Design the sheet from which a small DC motor's armature core is stacked: 76 sheets make a core 38 mm long, and 76,000 are wanted a year. The core is pressed on a knurled 17.06 mm shaft seat and spins at 3,000 rpm between four magnets, whose faces come within 31 mm of the axis and are 29 mm wide. Each pole sends 0.79 mWb through it. The winding has 21 coils for 21 commutator bars, and every slot holds two coil sides of 23 turns each, in 0.67 mm enamelled wire laid in from outside over a 0.13 mm liner. A 0.25 mm wedge, slid in along the slot, then closes it under the mouth.

With four poles at 3,000 rpm the flux reverses at 100 Hz, so 0.5 mm electrical steel, M400-50A, keeps iron loss modest without the cost of thinner sheet. At 76,000 a year a stamping die pays.

The outside is 61 mm, for a 0.5 mm air gap. There are 21 slots, one for each bar. I give the teeth parallel sides, 4.1 mm apart, so that flux density stays even along them while the slots widen outward for copper. About 3.2 teeth lie under a magnet: 0.79 mWb over 3.2 x 4.1 x 38 mm is 1.6 T on average.

The slots run from a radius of 17.5 to 29.5 mm. That leaves 9 mm of steel to the 17 mm bore, at about 1.2 T. Each slot opens to the rim through a 2 mm mouth, wide enough to lay in the wire turn by turn, while the tooth tips hold the wedge, which keeps the wire from flying out again. Slot corners are rounded 0.3 mm for the die and the liner. The bore is 0.06 mm under the shaft's seat, for the press fit.

The part in CadQuery (millimetres):

```python
"""Lamination."""

import math
import cadquery as cq

D, BORE, SLOTS = 61, 17, 21
TOOTH, ROOT, TOP, TAPER, MOUTH = 4.1, 17.5, 29.3, 0.2, 2
SHEET_T, SLOT_CORNER = 0.5, 0.3
TOOTH_TIP = 1.2  # from the rim to where a slot's flanks end, at the least


def flank(r):
    """Half a slot's width at that radius; the teeth have parallel sides."""
    half = math.radians(360 / SLOTS / 2)
    return r * math.tan(half) - TOOTH / 2 / math.cos(half)


def slot_corners():
    """A slot along x, open through the rim."""
    top = min(TOP, D / 2 - TOOTH_TIP)
    side = [(ROOT, flank(ROOT)), (top, flank(TOP)), (top + TAPER, MOUTH / 2), (D / 2 + 1, MOUTH / 2)]
    return [(x, -y) for x, y in side] + side[::-1]


slot = (
    cq.Workplane("XY")
    .polyline(slot_corners())
    .close()
    .extrude(SHEET_T)
    .edges("|Z")
    .fillet(SLOT_CORNER)
)

lamination = (
    cq.Workplane("XY")
    .circle(D / 2)
    .circle(BORE / 2)
    .extrude(SHEET_T)
)
for i in range(SLOTS):
    lamination = lamination.cut(slot.rotate((0, 0, 0), (0, 0, 1), i * 360 / SLOTS))

result = lamination
```
